Behind a transport robot's low deck, a 4 mm steel roof surrounds the top of a laser scanner, and people will step on it. Two posts carry it to the base plate. From the base plate's top and the rear face of the roof's downturned front flange: the roof's underside is 81 mm up, its bend has a 7.5 mm inside radius, and the flange reaches down to 32 mm. A plastic cap slides in below, with a wall 8.5 mm behind the flange and a shelf whose underside is 45 mm up. The base plate ends 30 mm behind the flange and can be reached from below. Each post takes 400 N at the roof's rear edge, 97 mm behind the flange. The yearly need is 300.

The cap leaves two different spaces: 8.5 mm beside its wall, and 30 mm below its shelf. A profile cut from 10 mm S355 plate fills both. The neck is 8 mm deep, and below 43 mm the foot widens to 28 mm, with a 15 mm radius at its heel.

The neck is the weak place. Welded to the 4 mm flange it works as a section 12 mm deep and 10 mm wide, of 240 mm³. The load gives 400 x 97 = 39 N m, or 162 MPa. If one post took everything, it would see 323 MPa, still under yield, which is why I don't use S235.

The upper front corner has a 7.5 mm radius, so the post lies in the roof's bend and can be welded there. Two M5 threads, 10 mm deep, enter the foot from below at 7 and 21 mm behind the flange. With the foot tipping about its heel, the front screw holds about 1.2 kN.

The part in FreeCAD (millimetres):

```python
"""Roof post.

z counts from the floor: the base plate's top is at z = 18.
The rear face of the roof's flange is at y = 623, and +y points to the rear.
"""

import FreeCAD as App
import Part
from FreeCAD import Vector

PITCH = {3: 0.5, 4: 0.7, 5: 0.8, 6: 1, 8: 1.25, 10: 1.5}  # ISO 261
GROUND = 14
TAIL_Y = 619
TAIL_T = 2.5
TAIL_SHELF, TAIL_ROOF, TAIL_TOP, TAIL_WALL = 66, 99, 103, 634
PLATE_T = 4
WALL_END = 653
BASE_TOP = GROUND + PLATE_T
ROOF_POST_T = 10
ROOF_POST_FEET = (630, 644)


def prism(start, end, corners):
    """A prism along x through corners (y, z), rounded where a corner is (y, z, radius)."""
    points = [Vector(start, c[0], c[1]) for c in corners]
    solid = Part.Face(Part.makePolygon(points + points[:1])).extrude(Vector(end - start, 0, 0))
    for y, z, r in (c for c in corners if len(c) == 3):
        middle = Vector((start + end) / 2, y, z)
        solid = solid.makeFillet(r, [e for e in solid.Edges if e.CenterOfMass.distanceToPoint(middle) < 0.001])
    return solid


def holes(shape, places, d, depth):
    """Holes that go up from their places."""
    return shape.cut([Part.makeCylinder(d / 2, depth, p) for p in places])


def blind_taps(shape, places, size, depth):
    """Tapped so deep, and drilled three pitches further."""
    shape = holes(shape, places, size, depth)
    return holes(shape, places, size - PITCH[size], depth + 3 * PITCH[size])


FOOT_TAP = 10
ROOF_T = TAIL_TOP - TAIL_ROOF
ROOF_BEND = 7.5  # inside radius, the least that this plate takes
ROOF_POST_TAPS = [Vector(0, y, BASE_TOP) for y in ROOF_POST_FEET]

front, neck, heel, shoulder = TAIL_Y + ROOF_T, TAIL_WALL - TAIL_T - 0.5, WALL_END - 2, TAIL_SHELF - TAIL_T - 2.5
# is welded into the roof's bend
post = prism(-ROOF_POST_T / 2, ROOF_POST_T / 2, [(front, BASE_TOP), (heel, BASE_TOP), (heel, shoulder, 15), (neck, shoulder, 3), (neck, TAIL_ROOF),
                                                 (front, TAIL_ROOF, ROOF_BEND)])
post = blind_taps(post, ROOF_POST_TAPS, 5, FOOT_TAP)

result = post
Part.show(result)
```
